Horn for a tweeter: it guides the sound and joins the motor to the front flange. Heights are from the motor's steel plate, angles from one screw.

- Plate: 70 mm across, 1.2 mm edge chamfer, four M4 threads on a 62 mm circle. The horn centres on its rim.
- A gasket, 35 x 29 x 3 mm, lies 5.55 mm up; squeeze it by a fifth. The passage starts 28 mm wide, round a central bullet: half an ellipsoid, 24 mm across at 2.55 mm up, its tip 35.5 mm up.
- Tabs, 3.6 x 0.8 mm, rise at 30 mm radius at 45 and 225 degrees. Their plastic arms are 7 mm wide, 2.5 mm high and reach 31.5 mm.
- Dowels reach 9 mm up at 22.5 mm radius; a 44 mm ring reaches 4 mm.
- The flange, bore 73.2 mm, is cemented on 29.3 mm up. Its 14.5 mm screw columns stand on a 92 mm circle, in line with the screws.
- Below 24 mm everything passes a 75 mm hole. The grille is 39 mm up.

Beam: 60 degrees at 10 kHz. Steel at 80 °C. Two mould slides at most. 20,000 a year.

A 60 degree beam at 10 kHz needs a mouth of at least 48 mm. Mine is 52.5 mm, at 35 mm up. The flare starts 28 mm wide at 7.95 mm, which leaves the gasket 2.4 mm, a fifth less than its free height.

PC-ABS stands the 80 °C plate, where plain ABS would be marginal. The waist between base and ledge is an undercut, so two slides form it. The core hollows the space between flare and 53 mm tube, which keeps most walls near 2 mm and makes room for dowels and ring.

The base is 74 mm across. Its skirt reaches 5 mm down over the plate with 0.2 mm a side and centres the horn. Bosses 4 mm high carry the screws. Two hollow pads clear the terminal arms by 0.3 mm, and each tab passes a 5 mm hole.

A ledge, 78 mm across and 1.5 mm thick, takes the cement. Three shallow notches in it meet the flange's screw columns and set the flange square; a flat for the gate replaces the fourth.

The part in CadQuery (millimetres):

```python
"""Horn."""

import math
import cadquery as cq

WALL = 2
DRAFT = 1
BORE_DRAFT = 0.6
PLAY, WIDE_PLAY = 0.2, 0.4
EDGE_R = 0.4
INNER_R = 0.6
M4_CLEAR = 4.5
SCREW_CIRCLE = 62
BACK_T = 9
MAGNET_H = 15
PLATE_D, PLATE_T, PLATE_CHAMFER = 70, 5.5, 1.2
PLATE_Z = BACK_T + MAGNET_H
SEAT_Z = PLATE_Z + PLATE_T
FOIL = 0.05
CARRIER_T = 2.5
CLAMP_T, GASKET_RECESS, GATE_FLAT = 3.5, 0.5, 0.6
GASKET_D = 35
GASKET_T = 3
GASKET_SQUEEZE = 0.6
FOIL_Z = SEAT_Z + CARRIER_T
CLAMP_Z = FOIL_Z + FOIL
GASKET_Z = CLAMP_Z + CLAMP_T - GASKET_RECESS
TERMINAL_R = 30
HORN_TURN = -45  # its own axes run through the screws
BASE_D, SKIRT_H, CONE_H, TUBE_ROOT_R = 74, 5, 3.8, 1
BOSS_D, BOSS_H = 11.5, 4
PAD_REACH, PAD_TIP_W, PAD_ANGLE, PAD_CORNER_R, PAD_HOLE_D = 35, 3, 46, 2, 5
TUBE_D, LIP_D, MOUTH_H = 53, 54, 35
FACE_D, FACE_H = 73, 31
BELL_R, BELL_ANGLE = 31, 33
THROAT_D, THROAT_ANGLE, NECK_R, NECK_ANGLE = 28, 6, 61, 13
LEDGE_D, LEDGE_H, LEDGE_T = 78, 29.3, 1.5
SEAT_BORE, POST_D, KNEE_H, ROOM_H, PAD_WALL, PAD_ROOM_H = 64, 9, 3, 29, 1.4, 2.8
THROAT_H = GASKET_Z + GASKET_T - GASKET_SQUEEZE - SEAT_Z
MOUNT_CIRCLE = 92
POCKET_D = 10.5


def lean(height, angle=DRAFT):
    return height * math.tan(math.radians(angle))


def flare(wall=0):
    """Half the section of the air passage, grown by wall; round the bullet it opens nearly exponentially."""
    x, y = THROAT_D / 2 + wall, THROAT_H
    section = cq.Workplane("XY").moveTo(0, y).lineTo(x, y)
    start = math.radians(THROAT_ANGLE)
    for r, angle in ((NECK_R - wall, NECK_ANGLE), (BELL_R - wall, BELL_ANGLE)):
        turn = math.radians(angle)
        middle, end = [
            (x + r * (math.cos(start) - math.cos(a)), y + r * (math.sin(a) - math.sin(start)))
            for a in (start + turn / 2, start + turn)
        ]
        section = section.threePointArc(middle, end)
        x, y = end
        start += turn
    return section.lineTo(0, y).close().val()


def pad_outline():
    """Both terminal pads, whose flanks run into the tube."""
    root = TUBE_D / 2 / math.sqrt(2)
    wide = PAD_TIP_W / 2 + lean(PAD_REACH - root, PAD_ANGLE)
    pads = cq.Workplane("XY").polyline([
        (root, -wide), (PAD_REACH, -PAD_TIP_W / 2), (PAD_REACH, PAD_TIP_W / 2), (root, wide),
        (-root, wide), (-PAD_REACH, PAD_TIP_W / 2), (-PAD_REACH, -PAD_TIP_W / 2), (-root, -wide),
    ]).close()
    outline = pads.val().fillet2D(PAD_CORNER_R, pads.vertices("<X or >X").vals())
    outline = outline.rotate(cq.Vector(0, 0, 0), cq.Vector(0, 0, 1), -HORN_TURN)
    return cq.Workplane("XY").newObject([outline]).toPending()


def base_holes():
    screw, terminal = (cq.Solid.makeCone(d / 2 + lean(BOSS_H), d / 2, BOSS_H) for d in (M4_CLEAR, PAD_HOLE_D))
    return (
        cq.Workplane("XY").polarArray(SCREW_CIRCLE / 2, 0, 360, 4).eachpoint(lambda loc: screw.moved(loc))
        .add(cq.Workplane("XY").polarArray(TERMINAL_R, -HORN_TURN, 360, 2).eachpoint(lambda loc: terminal.moved(loc)))
    )


tube, lip, under = TUBE_D / 2, LIP_D / 2, LEDGE_H - LEDGE_T
skirt, inside = (PLATE_D + WIDE_PLAY) / 2, TUBE_D / 2 - WALL

bosses = pad_outline().extrude(BOSS_H)
for angle in (0, 90):
    bosses = bosses.union(cq.Workplane("XY").slot2D(SCREW_CIRCLE + BOSS_D, BOSS_D, angle).extrude(BOSS_H))
bosses = bosses.faces(">Z").edges().fillet(EDGE_R)

# Cored under the base and between tube and flare
room_section = (
    cq.Sketch()
    .polygon([(0, 0), (SEAT_BORE / 2, 0), (inside + lean(ROOM_H - KNEE_H, BORE_DRAFT), KNEE_H),
              (inside, ROOM_H), (0, ROOM_H), (0, 0)])
    .face(flare(WALL), mode="s")
    # The flare's foot covers the whole gasket.
    .polygon([(0, THROAT_H), (GASKET_D / 2, THROAT_H), (GASKET_D / 2 + lean(ROOM_H - THROAT_H), ROOM_H),
              (0, ROOM_H), (0, THROAT_H)], mode="s")
    .vertices(">Y").fillet(INNER_R)
    .reset()
)
post = cq.Solid.makeCone(POST_D / 2, POST_D / 2 + lean(KNEE_H), KNEE_H)
room = (
    cq.Workplane("XZ").placeSketch(room_section).revolve()
    .union(pad_outline().offset2D(-PAD_WALL).extrude(PAD_ROOM_H, taper=DRAFT))
    .cut(cq.Workplane("XY").polarArray(SCREW_CIRCLE / 2, 0, 360, 4).eachpoint(lambda loc: post.moved(loc)))
)

horn_section = (
    cq.Sketch()
    .polygon([(0, 0), (skirt - PLATE_CHAMFER, 0), (skirt, -PLATE_CHAMFER), (skirt + lean(SKIRT_H), -SKIRT_H),
              (BASE_D / 2, -SKIRT_H), (BASE_D / 2, 0), (tube, CONE_H), (tube, under - lean(LEDGE_D / 2 - tube)),
              (LEDGE_D / 2, under), (LEDGE_D / 2, LEDGE_H), (FACE_D / 2, LEDGE_H), (FACE_D / 2, FACE_H),
              (lip + lean(MOUTH_H - FACE_H), FACE_H), (lip, MOUTH_H), (0, MOUTH_H), (0, 0)])
    .face(flare(), mode="s")
    .vertices(cq.selectors.NearestToPointSelector((tube, under, 0))).fillet(INNER_R)
    .reset()
    .vertices(cq.selectors.NearestToPointSelector((tube, CONE_H, 0))).fillet(TUBE_ROOT_R)
    .reset()
)
horn = (
    cq.Workplane("XZ").placeSketch(horn_section).revolve()
    .union(bosses)
    .cut(room)
    .cut(base_holes())
)
# The flange's screw seats meet three notches in the ledge, which set it square, and the gate's flat.
horn = horn.cut(
    cq.Workplane("XY", origin=(0, 0, LEDGE_H))
    .polarArray(MOUNT_CIRCLE / 2, 0, 360, 4)
    .circle(POCKET_D / 2 + WALL + PLAY)
    .extrude(-WALL)
)
horn = horn.cut(
    cq.Workplane("XZ", origin=(0, LEDGE_D / 2 - GATE_FLAT, 0))
    .rect(LEDGE_D, 2 * MOUTH_H)
    .extrude(-LEDGE_D)
)

result = horn
```
